- Keeps dust, grease and stray light off an encoder's disc and circuit board.
- Datum: the face it stands on, at the encoder's axis; angles from +X.
- The board is 64 mm in diameter, its top at 16.6 mm; screw heads on it reach 19 mm.
- Two sockets rise to 22.6 mm: one 16 x 3.65 mm at (-18, 0), its long side along Y; one 6 x 3.65 mm at (0, -25), its long side along X.
- Their plugs end at 24.6 mm and are pulled by hand.
- M3 threads at radius 39.5 mm, at 0° and 180°.
- The encoder's own mounting screws, with 9 mm washers, stand at radius 43 mm, at 45°, 120°, 225° and 315°, and must stay reachable.
- Around 100 °C, inside a closed motor cap.
- 20,000 a year.

The height is squeezed from both sides: screw heads at 19 mm, and plugs that fingers must grip at 24.6 mm. With a 1.6 mm roof the cover is 21.2 mm high. That clears the heads by 0.6 mm and leaves the end of each plug 3.4 mm above the roof. The socket hides the lower 1.4 mm of this, so fingers have 2 mm of plug to grip.

It is a plain pot with a 66 mm bore, which narrows slightly toward the roof for release and still clears the board by over 0.6 mm. The outside is 69.2 mm, well inside the washers of the mounting screws, which begin at radius 38.5 mm. Only two lugs reach further, at 0° and 180°, with 3.4 mm holes for the M3 screws.

The sockets pass through windows of 17.2 x 4.85 mm and 7.2 x 4.85 mm, over 0.5 mm clear all round, so the board's position need not be exact and little light gets in.

Black PBT with 30 % glass, flame-retardant, is opaque and stays stiff at 100 °C. Injection moulding gives walls, lugs and windows in one shot without a slide.

The part in build123d (millimetres):

```python
"""Encoder cover."""

import math
from build123d import *

CLEARANCE = {3: 3.4, 4: 4.5, 5: 5.5, 6: 6.6}  # ISO 273 medium
HEADERS = {"Harness": (7, (-18, 0), 90), "Thermostat": (2, (0, -25), 0)}  # ways, place, turn
WAY_PITCH = 2
HEADER_W = 3.65
COVER_BORE, COVER_WALL, COVER_H, LUG_CIRCLE, LUG_R = 66, 1.6, 21.2, 39.5, 4.5  # low, so that fingers can grip the plugs
LUG_ANGLES = (0, 180)


def polar(radius, angle):
    return radius * math.cos(math.radians(angle)), radius * math.sin(math.radians(angle))


def ring_of(radius, angles, z=0):
    return [(*polar(radius, a), z) for a in angles]


def profile(corners, plane=Plane.XY):
    """A face through corners (x, y) or (x, y, radius)."""
    with BuildSketch(plane) as face:
        with BuildLine():
            Polyline(*[c[:2] for c in corners], close=True)
        make_face()
        for x, y, radius in (c for c in corners if len(c) == 3):
            fillet(face.vertices().sort_by_distance((x, y, 0))[0], radius)
    return face.sketch


def section(*corners):
    """The half section (radius, z) of a round piece."""
    return profile(corners, Plane.XZ)


def drafted(sketch, start, end, angle):
    """A sketch drawn from z = start to z = end; it narrows by the draft angle."""
    with BuildPart() as prism:
        extrude(sketch, abs(end - start), taper=angle)
    return (prism.part if end > start else prism.part.mirror(Plane.XY)).moved(Pos(0, 0, start))


def rectangle(width, height, corner):
    with BuildSketch() as outline:
        RectangleRounded(width, height, corner)
    return outline.sketch


def header_length(ways):
    return WAY_PITCH * (ways + 1)


def cover_room():
    with BuildPart() as room:
        revolve(section((0, 0), (COVER_BORE / 2, 0), (COVER_BORE / 2 - 0.4, COVER_H - COVER_WALL, 1), (0, COVER_H - COVER_WALL)), Axis.Z)
    return room.part


outer = COVER_BORE / 2 + COVER_WALL
with BuildPart() as cover:
    revolve(section((0, 0), (outer, 0), (outer - 0.4, COVER_H, 3), (0, COVER_H)), Axis.Z)
    with Locations(*[Rot(0, 0, a) * Pos(LUG_CIRCLE - 5, 0) for a in LUG_ANGLES]):
        add(drafted(rectangle(10 + 2 * LUG_R, 2 * LUG_R, LUG_R - 0.5), 0, COVER_WALL, 2))
    add(cover_room(), mode=Mode.SUBTRACT)
    with Locations(*ring_of(LUG_CIRCLE, LUG_ANGLES)):
        Hole(CLEARANCE[3] / 2)
    for ways, at, turn in HEADERS.values():
        with Locations(Location((*at, 0), (0, 0, turn))):
            add(drafted(rectangle(header_length(ways) + 1.2, HEADER_W + 1.2, 0.8), COVER_H, COVER_H - COVER_WALL - 1, 2), mode=Mode.SUBTRACT)

result = cover.part
```
